Background: in a barrier terminal block, this part takes an M4 screw and carries its current down to a circuit board. We need 900,000 a year.

Requirements, from the screw's axis and the ledge that the part sits on:

- Thread M4 x 0.7 on the axis. Below the ledge there is a free window 6.4 wide, reaching 4.2 in front and behind.
- The moulded bay is 8.2 wide.
- Behind, a slot 3.36 x 1.21 is centred at 6.7. It leads down to the board, whose top is 6.5 below the ledge and which is 1.6 thick; the end is wave soldered there. The top 1.6 of the slot is opened out to 3.8 wide, from the window to 7.6 behind the axis, as room for a bend.
- In front, a slot 7.76 wide reaches from 2.85 to 6.25 from the axis and runs down to the board.
- The part is pushed in from above and must not lift when the screw is undone.
- Current: 10 A continuous, indoors.

It has to conduct, take a thread, bend twice and solder, all in one piece and in large numbers. Ductile C260 brass strip, 1.21 thick, does that in a progressive die with in-die tapping; tumbling and tinning follow.

A bare plate would hold under two turns of M4. I draw a collar 1.3 down into the window, which makes the thread 2.5 long, about three and a half turns. That is still short, but thin strip gives little more.

Behind, the plate narrows to a leg 3.4 wide that ends 1.4 below the board. Its 4.1 mm² carries 10 A at 2.4 A/mm². In front, a tang of the full 7.8 width drops 5.6, so the plate is held down on both sides of the screw.

Each edge of leg and tang has two barbs standing out 0.15. They taper downward, so they slide in and catch on the way out. The bends have an inside radius of one thickness and start clear of the collar.

The part in FreeCAD (millimetres):

```python
"""Terminal contact."""

import math

import FreeCAD as App
import Part
from FreeCAD import Vector

M4 = 4
BOARD_T = 1.6
TAIL = BOARD_T + 1.4  # length of leads below the board's top
DECK_H = 6.5
CONTACT_T, CONTACT_W, CONTACT_FRONT, CONTACT_BACK, CONTACT_COLLAR_H = 1.21, 7.8, 6.25, 4.2, 1.3
LEG_W = 3.4
LEG_Y = 6.7
CONTACT_R = 0.6
BARB, BARB_L, BARB_DROPS = 0.15, 1.2, (2.4, 3.6)
TANG_DROP = 5.6


def bent_leg(width, reach, drop):
    """A strip that runs along +y from the origin and bends down at its end."""
    x = -width / 2
    bend_y, bend_z = reach - 2 * CONTACT_T, -CONTACT_T

    def bend(radius):
        middle = radius * math.sqrt(0.5)
        return Part.Arc(
            Vector(x, bend_y, bend_z + radius),
            Vector(x, bend_y + middle, bend_z + middle),
            Vector(x, bend_y + radius, bend_z),
        ).toShape()

    outside = Part.makePolygon([
        Vector(x, reach, bend_z),
        Vector(x, reach, -drop),
        Vector(x, reach - CONTACT_T, -drop),
        Vector(x, reach - CONTACT_T, bend_z),
    ])
    inside = Part.makePolygon([
        Vector(x, bend_y, 0),
        Vector(x, 0, 0),
        Vector(x, 0, CONTACT_T),
        Vector(x, bend_y, CONTACT_T),
    ])
    profile = Part.Wire([bend(2 * CONTACT_T)] + outside.Edges + [bend(CONTACT_T)] + inside.Edges)
    return Part.Face(profile).extrude(Vector(width, 0, 0))


def turned(shape, angle):
    return shape.rotated(Vector(0, 0, 0), Vector(0, 0, 1), angle)


back = LEG_Y + CONTACT_T / 2
# the soldered leg behind, the tang in front
legs = ((0, LEG_W, back, DECK_H + TAIL), (180, CONTACT_W, CONTACT_FRONT, TANG_DROP))

contact = Part.makeBox(CONTACT_W, CONTACT_BACK, CONTACT_T, Vector(-CONTACT_W / 2, 0, 0))
contact = contact.multiFuse([turned(bent_leg(width, reach, drop), turn) for turn, width, reach, drop in legs])
contact = contact.removeSplitter()

# The edges across the sheet's thickness at the corners of its outline
corners = [e for e in contact.Edges if len(e.Vertexes) == 2 and abs(e.Length - CONTACT_T) < 0.001]
contact = contact.makeFillet(CONTACT_R, corners)

barbs = []
for turn, width, reach, _ in legs:  # two barbs on each edge
    for drop in BARB_DROPS:
        outline = Part.makePolygon([
            Vector(-width / 2 - BARB, reach, -drop),
            Vector(-width / 2, reach, -drop - BARB_L),
            Vector(width / 2, reach, -drop - BARB_L),
            Vector(width / 2 + BARB, reach, -drop),
            Vector(-width / 2 - BARB, reach, -drop),
        ])
        barbs.append(turned(Part.Face(outline).extrude(Vector(0, -CONTACT_T, 0)), turn))
contact = contact.multiFuse(barbs).removeSplitter()

# tapped collar
collar_base = Vector(0, 0, -CONTACT_COLLAR_H)
collar_h = CONTACT_T + CONTACT_COLLAR_H
contact = contact.fuse(Part.makeCylinder((M4 + CONTACT_T) / 2, collar_h, collar_base))
contact = contact.cut(Part.makeCylinder(M4 / 2, collar_h, collar_base))

result = contact.removeSplitter()
Part.show(result)
```
